Two chair legs lean apart toward the floor, 6 degrees each, and need a tie near their feet.

- Distance between the legs' facing surfaces: 450.5 mm at the tie's mid-height, growing downward with the lean.
- Each leg is an aluminium tube with a face 35 mm wide, of which the middle 19 mm is flat. The tie is centred on it.
- Each leg has a 4 mm vent hole at the middle of the joint.
- Each foot carries 277 N, which pushes it outward with about 30 N. The joint must also resist racking when the chair is dragged.
- The assembly is coated black after joining.
- One per chair, 6,000 a year.

The steady pull is only 30 N, so strength doesn't size this piece; the joints do. I use 6061-T6 tube, to weld to the aluminium legs, 30 mm tall and 20 mm across the leg's face. The 20 mm side sits almost wholly on the 19 mm flat, so the weld gap stays close to nothing. The 30 mm height spreads the weld up the leg, which is the direction that resists racking. Walls are 1.5 mm and the corners have a radius of 6 mm.

Both ends are sawn 6 degrees off square, longer at the bottom, to lie flat on the legs. The length is 450.5 mm at mid-height. It needs no holes: welding closes both ends, but the vents in the legs open into the tube.

CAD program (CadQuery, mm):

```python
"""Outer stretcher."""

from math import cos, radians, tan
import cadquery as cq

THIN = 20
WALL = 1.5
POST_W = 30
TUBE_R = 6
INNER, OUTER = 1, -1
LEAN = 6
STRETCHER_DROP = 378
LINK_T = 3
STAY_TILT = 4
KNEE_PLAY = 0.3
STAY_SEAT, SHIM_T = 11.3, 1
STAY_PITCH = 2 * (STAY_SEAT + SHIM_T + LINK_T) + KNEE_PLAY  # from the middle of one of these legs to the middle of the chair's inner leg beside it, with the folding stays between; measured on a slant
LEG_X = {INNER: 164.5}
LEG_X[OUTER] = LEG_X[INNER] + STAY_PITCH * cos(radians(LEAN - STAY_TILT)) / cos(radians(LEAN))


def tube(length, w, h, r, wall=WALL):
    outside = cq.Workplane("XY").box(length, w, h).edges("|X").fillet(r)
    bore = (
        cq.Workplane("XY")
        .box(length, w - 2 * wall, h - 2 * wall)
        .edges("|X")
        .fillet(r - wall)
    )
    return outside.cut(bore)


def stretcher_length(side):
    return 2 * (LEG_X[side] + STRETCHER_DROP * tan(radians(LEAN))) - THIN / cos(radians(LEAN))


side = OUTER

half = stretcher_length(side) / 2
slant = POST_W * tan(radians(LEAN))

# The side view, with both ends leaning like the legs
side_view = (
    cq.Workplane("XZ")
    .polyline(
        [
            (-half - slant, -POST_W),
            (half + slant, -POST_W),
            (half - slant, POST_W),
            (-half + slant, POST_W),
        ]
    )
    .close()
    .extrude(THIN, both=True)
)

stretcher = tube(2 * (half + THIN), THIN, POST_W, TUBE_R).intersect(side_view)

result = stretcher
```
